- Holds the eight spring contacts of an RJ45 jack at their roots, and is pushed with them into the jack's housing from behind, where it must stay without tools.
- Origin: jack centre, its front face, the board's top. Sizes in mm.
- Contact tails, 0.65 x 0.5 with barbs 0.9 wide, pressed down from above. At y 2.9: x 3.57, 0.51, -2.55. At y 4.15: x ±1.53. At y 5.4: x 2.55, -0.51, -3.57.
- The contacts must flex freely from z 0.9 up; below the plug they fill y 2.3 to 6.
- Housing: a guide 12.1 wide from z 3.0 at y 15 to 17.5. Ahead of it, side grooves 13.1 wide, z 3.0 to 4.8, end in a square edge at y 15. The channel down to the board is 10 wide; above z 3.1 the housing's front wall ends it at y 1.2, and stops the carrier there.
- A metal flap closes the rear at y 17.5.
- Wave soldered on the board.
- 480,000 a year.

The carrier is moulded in PBT-GF30 V0, which stands the solder heat, and is parted at the underside of its body so that the tool pulls straight.

The body is a plate 11.9 mm wide and 1.6 mm thick, in the housing's guide with 0.1 mm a side. A keel under it, 9.8 mm wide, stands on the board and takes the press-in and plug forces. An open well, 8.2 mm wide, leaves only a 0.9 mm floor, so the contacts are gripped there and free above. Each tail slot is 0.7 mm wide, so the barbs bite 0.1 mm a side. From front to rear the slots are 0.5 mm, just the tail's thickness, so with plain edges a tail slightly out of place would land on the floor. The front and rear edges of each slot are therefore flared over the top 0.3 mm, to 0.85 mm at the top, which catches a tail up to 0.17 mm out of place either way; the barbs grip below that.

L-shaped slots free a latch arm on each side, 0.8 mm thick and 7.4 mm long. Its barb moves in 0.4 mm through the guide, a strain of 1.5 x 0.8 x 0.4 / 7² = 1 %, which the material bears once. The rear face stops at y 16.8, so the gate's stub there stays clear of the flap.

CAD program (FreeCAD, mm):

```python
"""Contact carrier."""

import math

import FreeCAD as App
import Part
from FreeCAD import Vector

PLATE_T = 1.5
WINDOW_Z = 20
STANDOFF_H = 6
BOARD_T = 1.6
JACK_H = 16
JACK_L = 17.5
JACK_WALL = 1.2
DRAFT = 0.5
REBATE_L = 1.8
CHANNEL_W = 10
SHIELD_T = 0.2
WAYS = 8
CONTACT_PITCH = 1.02
CONTACT_T = 0.5
TAIL_Y = (5.4, 2.9, 4.15)
TAIL_SHIFT = (-1, 1, 0)
GRIP_H = 0.9
GRIP_W = 0.7
FUNNEL = 0.3  # height of each slot's lead-in
CARRIER_W, CARRIER_T, CARRIER_PLAY, WELL_W, WELL_END = 11.9, 1.6, 0.1, 8.2, 6.2
GATE_ROOM = 0.7  # behind the carrier, so that the stub of its gate clears the shield's flap
ARM_W, ARM_ROOT, CATCH_Y, BARB_H, BARB_L = 0.8, 7.5, 15, 0.5, 1.6  # the carrier's latches
BOARD_Z = PLATE_T + STANDOFF_H + BOARD_T  # top of the board
JACK_BOTTOM = WINDOW_Z - JACK_H / 2 - BOARD_Z
CARRIER_Z = JACK_BOTTOM + SHIELD_T
CARRIER_TOP, CARRIER_REAR = CARRIER_Z + CARRIER_T, JACK_L - GATE_ROOM


def row(count, pitch):
    return [(i - (count - 1) / 2) * pitch for i in range(count)]


def prism(points, direction):
    return Part.Face(Part.makePolygon(points + points[:1])).extrude(direction)


TAIL_AT = [(TAIL_SHIFT[i % 3] * CONTACT_PITCH - x, TAIL_Y[i % 3]) for i, x in enumerate(row(WAYS, CONTACT_PITCH))]  # pin 1 is on the right

edge, tip = CARRIER_W / 2, CATCH_Y - CARRIER_PLAY
side = [
    (edge, JACK_WALL),
    (edge, tip - BARB_L),
    (edge + BARB_H, tip - BARB_H),
    (edge + BARB_H, tip),
    (edge - ARM_W, tip),  # an L-shaped slot frees the latch arm
    (edge - ARM_W, ARM_ROOT),
    (edge - 2 * ARM_W, ARM_ROOT),
    (edge - 2 * ARM_W, tip + ARM_W),
    (edge, tip + ARM_W),
    (edge, CARRIER_REAR),
]
outline = side + [(-x, y) for x, y in reversed(side)]
carrier = prism([Vector(x, y, CARRIER_Z) for x, y in outline], Vector(0, 0, CARRIER_T))

# the keel stands on the board
keel_w = CHANNEL_W - 2 * CARRIER_PLAY
keel = Part.makeBox(keel_w, ARM_ROOT - REBATE_L, CARRIER_Z, Vector(-keel_w / 2, REBATE_L, 0))
carrier = carrier.fuse(keel)

# the contacts spring freely in here
spread = CARRIER_TOP * math.tan(math.radians(DRAFT))
well = Part.makeWedge(
    -WELL_W / 2,
    0,
    0,
    -spread,
    -WELL_W / 2 - spread,
    WELL_W / 2,
    CARRIER_TOP,
    WELL_END,
    WELL_END + spread,
    WELL_W / 2 + spread,
)
well.Placement = App.Placement(Vector(0, WELL_END, GRIP_H), App.Rotation(Vector(1, 0, 0), 90))
carrier = carrier.cut(well)

# a slot with a lead-in for each tail
half = CONTACT_T / 2
flared = half + FUNNEL * math.tan(math.radians(30))
slot = [
    (-half, 0),
    (half, 0),
    (half, GRIP_H - FUNNEL),
    (flared, GRIP_H),
    (-flared, GRIP_H),
    (-half, GRIP_H - FUNNEL),
]
for x, y in TAIL_AT:
    carrier = carrier.cut(
        prism([Vector(x - GRIP_W / 2, y + u, z) for u, z in slot], Vector(GRIP_W, 0, 0))
    )

result = carrier.removeSplitter()
Part.show(result)
```
